- Holds a ball bearing's inner ring on the outer end of a crawler's drive shaft. 400 a year.
- Datum: the outer face of the inner ring, which is 12 mm inside and 15.8 mm outside. The outer ring starts at 15.9 mm and must not be touched.
- The shaft ends 0.3 mm below the datum, with an M4 thread in its centre.
- The washer turns with the shaft inside a 17 mm hole in a fixed side plate, whose outside lies 4.15 mm above the datum. Nothing may stand out beyond that.
- Load: the full preload of the M4 screw, about 2 kN.
- Exposed to rain, spray and grit.

Because the shaft stops short of the ring, the washer bridges a 12 mm hole and rests only on its rim. The screw pulls in the middle, and its countersunk head also tries to spread the washer. So it is turned from 420 stainless, then hardened and tempered to 45 HRC, and passivated.

The thickness is 4 mm, nearly all that the side plate allows, and the countersink is 9 mm wide so that the head stays inside it. The cone goes 2.25 mm deep and leaves 1.75 mm of straight bore below.

An outside diameter of 15.5 mm covers nearly the whole inner ring, stays off the outer one, and leaves 0.75 mm all round in the plate's hole. The outer corner is bevelled.

CAD program (CadQuery, mm):

```python
"""End washer."""

import cadquery as cq

CLEAR = {2.5: 2.9, 3: 3.4, 4: 4.5, 5: 5.5}  # clearance holes
SINK = {3: 6.8, 4: 9.0, 5: 11.2}  # countersinks for ISO 10642
PLATE_T = 10
BEARING_W = 6
RING_D = 15.5
WASHER_T = PLATE_T - BEARING_W

result = (
    cq.Workplane("XY")
    .circle(RING_D / 2)
    .extrude(WASHER_T)
    .faces(">Z")
    .edges()
    .chamfer(1)
    .faces(">Z")
    .workplane(origin=(0, 0, WASHER_T))
    .cskHole(CLEAR[4], SINK[4], 90)
)
```
